This is the hand lever that latches the right side door of a blast cabinet. It turns on a 6 mm stud, on a flat seat that reaches 9 mm in front of the stud and 9 behind.

A strike plate 3 mm thick has its front face 44 mm forward of the stud. Its window runs from 42 mm below the stud to 35 above. The lever catches behind the window's outer edge, which closes in from 17.9 mm outboard of the seat at the bottom to 3.0 at the top. Locked, the catching end points forward, 22° above level. A turn of 87° must free it. Locking presses that end toward the door with up to 240 N.

From 20 mm behind the stud, the door's skin rises to 12 mm outboard of the seat. A soft sleeve, 120 mm long with 2 mm walls and a 21.2 × 3.2 mm bore, is stretched over the handle. Dusty workshop; 3,000 a year.

One strip of mild steel does both jobs: a flat tongue that enters the strike, and a handle that clears the door. It is laser-cut and folded twice, then powder coated.

The tongue is 22 mm wide and reaches 57 mm from the pivot, so its middle passes about 9 mm beyond the strike when locked. The strike bears some 42 mm beyond the seat's edge. There, 240 N × 42 mm = 10.1 N·m on 22 × 4² / 6 = 59 mm³ gives 172 MPa, under the steel's 235. In 3 mm sheet it would be about 305 MPa and the tongue would bend, so the lever is 4 mm thick.

Two opposite 50° bends lift the handle 20 mm. It passes 8 mm above the door's skin, or 6 with the sleeve on. The handle's straight part is about 120 mm long, and its 22 × 4 mm section stretches the sleeve by 0.8 mm each way, which holds it. The pivot hole is 6.2 mm. It must be plugged while the lever is coated: 0.06 to 0.1 mm of powder on its wall would leave only 6.0 to 6.08 mm, and the lever could bind on its stud.

The model, in CadQuery:

```python
"""Door lever right, drawn with its handle hanging: +y is up, +x rearward and +z away from the door.
z = 0 is the tongue's outer face, so the seat is at z = -4. Locked, the lever is turned 68° about +z.
The handle is cranked to pass the door's raised skin."""

from math import cos, radians, sin, tan
import cadquery as cq

LEVER_SHEET = 4
LEVER_WIDTH = 22
LEVER_TONGUE = 57
LEVER_JOG, LEVER_KNEE, LEVER_CRANK, LEVER_CRANK_ANGLE, LEVER_HANDLE = 7, 15, 26, 50, 124
LEVER_STUD = 6


def sind(angle):
    return sin(radians(angle))


def cosd(angle):
    return cos(radians(angle))


def tand(angle):
    return tan(radians(angle))


def bends(*points):
    """Selects the edges across the sheet at two corners (y, z) of its section."""
    first, second = [cq.selectors.NearestToPointSelector((0, y, z)) for y, z in points]
    return first + second


half = LEVER_WIDTH / 2

# The folded sheet, seen from the side: corners (y, z) of its upper and lower faces
shift = LEVER_SHEET * tand(LEVER_CRANK_ANGLE / 2)
knee = (-LEVER_KNEE, 0)
crank = (-LEVER_KNEE - LEVER_CRANK * cosd(LEVER_CRANK_ANGLE), LEVER_CRANK * sind(LEVER_CRANK_ANGLE))
knee_under = (knee[0] - shift, knee[1] - LEVER_SHEET)
crank_under = (crank[0] - shift, crank[1] - LEVER_SHEET)
end = crank[0] - LEVER_HANDLE
front = LEVER_TONGUE + LEVER_SHEET

sheet = (
    cq.Workplane("YZ")
    .polyline([(front, 0), knee, crank, (end, crank[1]),
               (end, crank_under[1]), crank_under, knee_under, (front, -LEVER_SHEET)])
    .close()
    .extrude(LEVER_WIDTH, both=True)
    .edges("|X").edges(bends(knee, crank_under)).fillet(LEVER_SHEET)
    .edges("|X").edges(bends(knee_under, crank)).fillet(2 * LEVER_SHEET)
)

# The outline from above, open-ended past the handle
back = -LEVER_KNEE - LEVER_CRANK - LEVER_HANDLE
corners = [(-half - LEVER_JOG, back), (half - LEVER_JOG, back), (half - LEVER_JOG, -11), (half, -5),
           (half, LEVER_TONGUE), (-half, LEVER_TONGUE), (-half, 2), (-half - LEVER_JOG, -10)]
outline = (
    cq.Workplane("XY")
    .polyline(corners)
    .close()
    .extrude(LEVER_CRANK, both=True)
    .edges("|Z").edges(">Y").fillet(4)
    .edges("|Z").edges(cq.selectors.BoxSelector((-20, -10.5, -1), (20, 3, 1))).fillet(5)
)

stud_hole = cq.Workplane("XY").circle((LEVER_STUD + 0.2) / 2).extrude(-LEVER_SHEET)

result = sheet.intersect(outline).cut(stud_hole)
```
